A tool rack is lifted by a grip on each side, and this is that grip. It mounts on a 2 mm steel flange through two 9 mm holes, 98 mm apart, one above the other; both faces of the flange can be reached. Behind the flange it must leave room for a gloved hand, 75 mm wide and 30 mm deep. In front, nothing may stand more than 17 mm from the flange's rear face, because the rack hangs against a wall on that side. Someone will lift the rack loaded, which puts 170 N on each grip, along the line of the holes. It gets wet, and 4,000 are made a year.

A square U of wire is grip and fastener in one. The legs are threaded M8 and pass through the holes; a thin nut behind the flange and a lock nut in front clamp it.

C10C wire, 7.14 mm thick, is within the limits for the pitch diameter of an M8 thread, so the thread is rolled straight onto it and no metal is cut away. The 22 mm of thread ends over 20 mm short of the bends. The wire is then bent twice, at a 7.5 mm centreline radius, and zinc plated.

The grip's centreline is 38 mm behind the flange's rear face, which leaves 34 mm for fingers. The tips stand 15 mm in front, inside the limit.

Each leg takes 85 N, 34 mm from its thin nut: 2.9 Nm, or about 110 MPa at the thread's root, even without help from the corners.

The model, in FreeCAD:

```python
"""Handle. Square U-bolt in the xy plane, its M8 legs toward -y. The flange's rear face is at y = 0; x is vertical on the rack."""

import math

import FreeCAD as App
import Part
from FreeCAD import Vector

HANDLE_ROD = 7.14  # 9/32 in wire: the pitch diameter of M8-6g, on which the thread is rolled
HANDLE_SPAN = 98
HANDLE_REACH, HANDLE_TIP = 38, 15  # behind and in front of the flange's rear face
HANDLE_R = 7.5
HANDLE_THREAD = 22
CHAMFER = 1
M8 = 8

leg = HANDLE_SPAN / 2
bend_x, bend_y = leg - HANDLE_R, HANDLE_REACH - HANDLE_R
mid = HANDLE_R * math.sqrt(0.5)

p1 = Vector(-leg, -HANDLE_TIP, 0)
p2 = Vector(-leg, bend_y, 0)
p3 = Vector(-bend_x, HANDLE_REACH, 0)
p4 = Vector(bend_x, HANDLE_REACH, 0)
p5 = Vector(leg, bend_y, 0)
p6 = Vector(leg, -HANDLE_TIP, 0)
path = Part.Wire([
    Part.LineSegment(p1, p2).toShape(),
    Part.Arc(p2, Vector(-bend_x - mid, bend_y + mid, 0), p3).toShape(),
    Part.LineSegment(p3, p4).toShape(),
    Part.Arc(p4, Vector(bend_x + mid, bend_y + mid, 0), p5).toShape(),
    Part.LineSegment(p5, p6).toShape(),
])
profile = Part.Wire([Part.Circle(p1, Vector(0, 1, 0), HANDLE_ROD / 2).toShape()])
rod = path.makePipeShell([profile], True, False, 1)
threads = [Part.makeCylinder(M8 / 2, HANDLE_THREAD, p, Vector(0, 1, 0)) for p in (p1, p6)]
handle = rod.multiFuse(threads).removeSplitter()
tip_edges = [e for e in handle.Edges if abs(e.CenterOfMass.y + HANDLE_TIP) < 1e-4]
handle = handle.makeChamfer(CHAMFER, tip_edges)

result = handle
Part.show(result)
```
